A vertical 3 mm knurled shaft must drive a horizontal wheel axle through an acetal crown gear, at 2.4:1. You design the small gear on the shaft. It runs in a greased box near a wet floor.

Heights are from the shaft's foot. The axle's centre lies 4.4 mm below it. The crown has 24 teeth of module 0.7, pressure angle 20 degrees. At the mesh they stand between 3.8 and 5.7 mm high. Their root face is 4.55 mm from the shaft's axis and their tips 3.1 mm. The roof of the box is at 6.4 mm.

Worst load: 60 mN m on the axle, a little more than makes the tyres slip. The gear must not creep round on the shaft. Annual need is 200,000.

A ratio of 2.4 against 24 teeth gives 10 teeth. So few would be undercut, so I shift the profile by 0.3 module. That also leaves 1.3 mm of plastic between the roots and the shaft. The tip radius of 4.38 mm clears the crown's root face by about 0.17 mm.

The load is 60 / 2.4 = 25 mN m, or 7 N at the pitch radius. Over the crown's 1.9 mm of tooth that is about 15 MPa, modest for PBT. I choose PBT because acetal on acetal wears worse than two unlike plastics, and PBT runs well on acetal.

Only the upper 3.6 mm carries teeth, enough to cover the crown's. Below is a plain hub, 5.6 mm across, which brings the grip on the shaft to 5.4 mm, between a lead-in of 0.3 mm at each mouth. The bore is 0.03 mm under the shaft, so it presses onto the knurl. In PA6 that press wouldn't last: the nylon grows by about 0.7% in room air and by over 2% when soaked, which would widen the bore by 0.02 to 0.07 mm, and the gear could then creep round. PBT hardly swells. At a friction of 0.2 its press holds about 170 mN m when new, and still some 57 once two thirds of it has relaxed, against the load's 25. It is injection moulded, with the gate on an end face, away from the teeth.

The part in FreeCAD (millimetres):

```python
"""Drive pinion, moulded in PBT: nylon would swell and lose its press on the shaft."""

import math
import FreeCAD as App
import Part
from FreeCAD import Vector

GRIP = 0.03
SHAFT_D = 3
CROWN_MODULE = 0.7
PRESSURE_ANGLE = 20
DRIVE_PINION_TEETH = 10
DRIVE_PINION_SHIFT = 0.3
DRIVE_PINION_H = 6
DRIVE_PINION_HUB = 2.4


def polar(radius, angle):
    return Vector(radius * math.cos(math.radians(angle)), radius * math.sin(math.radians(angle)), 0)


def bore(d, bottom, top, lead=0.3):
    """A through hole with a lead-in at each mouth, d across."""
    points = [(0, bottom), (d / 2 + lead, bottom), (d / 2, bottom + lead), (d / 2, top - lead), (d / 2 + lead, top), (0, top), (0, bottom)]
    section = Part.Face(Part.makePolygon([Vector(radius, 0, z) for radius, z in points]))
    return section.revolve(Vector(0, 0, 0), Vector(0, 0, 1), 360)


def gear_outline(teeth, module, shift=0.0, addendum=1.0, dedendum=1.25, thinning=0.0):
    """Involute spur teeth, the first on +x."""
    pitch, angle = module * teeth / 2, math.radians(PRESSURE_ANGLE)
    base, tip, root = pitch * math.cos(angle), pitch + (addendum + shift) * module, pitch - (dedendum - shift) * module

    def flank(radius, side, tooth):
        roll = math.acos(min(base / radius, 1))
        half = (math.pi / 2 + 2 * shift * math.tan(angle) - thinning) / teeth + math.tan(angle) - angle - math.tan(roll) + roll
        return polar(radius, tooth * 360 / teeth + side * math.degrees(half))

    start, edges = max(base, root), []
    middle = 0.6 * start + 0.4 * tip
    for k in range(teeth):
        if start > root:
            edges.append(Part.makeLine(flank(root, -1, k), flank(start, -1, k)))
        edges.append(Part.Arc(flank(start, -1, k), flank(middle, -1, k), flank(tip, -1, k)).toShape())
        edges.append(Part.Arc(flank(tip, -1, k), polar(tip, k * 360 / teeth), flank(tip, 1, k)).toShape())
        edges.append(Part.Arc(flank(tip, 1, k), flank(middle, 1, k), flank(start, 1, k)).toShape())
        if start > root:
            edges.append(Part.makeLine(flank(start, 1, k), flank(root, 1, k)))
        edges.append(Part.Arc(flank(root, 1, k), polar(root, (k + 0.5) * 360 / teeth), flank(root, -1, k + 1)).toShape())
    return Part.Face(Part.Wire(edges))


outline = gear_outline(DRIVE_PINION_TEETH, CROWN_MODULE, DRIVE_PINION_SHIFT, 0.95, thinning=0.05)
outline.translate(Vector(0, 0, DRIVE_PINION_HUB))
pinion = outline.extrude(Vector(0, 0, DRIVE_PINION_H - DRIVE_PINION_HUB))
pinion = pinion.fuse(Part.makeCylinder((SHAFT_D + 2.6) / 2, DRIVE_PINION_HUB)).removeSplitter()
pinion = pinion.cut(bore(SHAFT_D - GRIP, 0, DRIVE_PINION_H))

result = pinion
Part.show(result)
```
